A right-angle gearbox with its motor, 4 kg together, drives the central gear of a robot's lift. This part hangs it under an aluminium plate. Datum: the pinion's axis and the gearbox's face; "outward" is away from the central gear.

Interfaces:
- The plate's underside is 38 mm above the gearbox's face. It can take two M6 screws from above and two 6 mm dowels, outward of the pinion.
- Gearbox: pilot 52, four M5 threads on a 62 circle. The motor must lie along the robot, so the pattern is turned 28 degrees to the line between the gears.
- The pinion is 44 mm across, with teeth from 11 to 32 mm up. The central gear comes in over the gearbox, its teeth 14 to 30 mm up.

Tooth force reaches about 800 N, 20 mm inward of the pinion's axis. The gears' distance must return after service. Yearly need: 300.

The central gear sweeps over the gearbox, so support can come only from outside. That gives an L: an 8 mm web under the gears and one leg, 18 mm thick and 76 wide, rising 38 to the plate. The leg starts 36 mm from the pinion's axis and clears its teeth by 14. The web ends 6 mm under the central gear.

I mill it from a 6061 block. The leg's face, the dowel seats and the pilot's bore come from one set-up, because they set the gears' distance.

The tooth force acts 65 mm from the leg's middle: 800 N × 65 mm = 52 N m. The dowels stand 50 apart and take about 1 kN each from it. The one in the round seat also takes the 800 N itself, 1.3 kN together; over 9 mm of a 6 mm pin that is 24 MPa in the aluminium. One seat is round, the other a short slot that only stops turning, so both always fit. Two M6 threads between them, 16 deep, clamp the leg.

The part in CadQuery (millimetres):

```python
"""Gearbox bracket. z = 0 is the gearbox's face."""

import cadquery as cq

CARRIER_Z = 184
ANGLE_PILOT = 52
ANGLE_CIRCLE = 62
ANGLE_WEB = 8
LIFT_PINION_TURN = 28
LIFT_FACE_Z = 146
BRACKET, BRACKET_LEG, BRACKET_THREAD, BRACKET_SCREWS, BRACKET_DOWELS = (-38, 54, 76), 36, 16, [(45, -11), (45, 11)], [(45, -25), (45, 25)]
DOWEL_SEAT = (6.03, 11)
CLEAR = {3: 3.4, 4: 4.5, 5: 5.5, 6: 6.6, 8: 9, 10: 11}
PITCH = {3: 0.5, 4: 0.7, 5: 0.8, 6: 1, 8: 1.25, 10: 1.5, 12: 1.75}


def tapped(body, points, m, z, depth):
    """Blind threads downward from the face at z, each ending in the drill's cone."""
    core = {8: 6.8}.get(m, m - PITCH[m])
    end = depth + 2.5 * PITCH[m]
    drill = (
        cq.Workplane("XZ")
        .polyline([(0, 0), (m / 2, 0), (m / 2, -depth), (core / 2, -depth), (core / 2, -end), (0, -end - 0.182 * core)])
        .close()
        .revolve(360, (0, 0), (0, 1))
    )
    for x, y in points:
        body = body.cut(drill.translate((x, y, z)))
    return body


high = CARRIER_Z - LIFT_FACE_Z
web_top = cq.Workplane("XY", origin=(0, 0, ANGLE_WEB))
leg_top = cq.Workplane("XY", origin=(0, 0, high))

bracket = (
    cq.Workplane("XY", origin=(BRACKET[0], 0, 0))
    .box(BRACKET[1] - BRACKET[0], BRACKET[2], ANGLE_WEB, centered=(False, True, False))
    .union(
        cq.Workplane("XY", origin=(BRACKET_LEG, 0, 0))
        .box(BRACKET[1] - BRACKET_LEG, BRACKET[2], high, centered=(False, True, False))
    )
    .copyWorkplane(web_top)
    .pushPoints([(0, 0)])
    .hole(ANGLE_PILOT)
    .copyWorkplane(web_top)
    .polarArray(ANGLE_CIRCLE / 2, 45 - LIFT_PINION_TURN, 360, 4)
    .hole(CLEAR[5])
)
bracket = tapped(bracket, BRACKET_SCREWS, 6, high, BRACKET_THREAD)

# The second dowel only keeps the bracket from turning.
bracket = (
    bracket.copyWorkplane(leg_top)
    .pushPoints(BRACKET_DOWELS[:1])
    .circle(DOWEL_SEAT[0] / 2)
    .cutBlind(-DOWEL_SEAT[1])
    .copyWorkplane(leg_top)
    .pushPoints(BRACKET_DOWELS[1:])
    .slot2D(DOWEL_SEAT[0] + 2, DOWEL_SEAT[0], 90)
    .cutBlind(-DOWEL_SEAT[1])
)

result = bracket
```
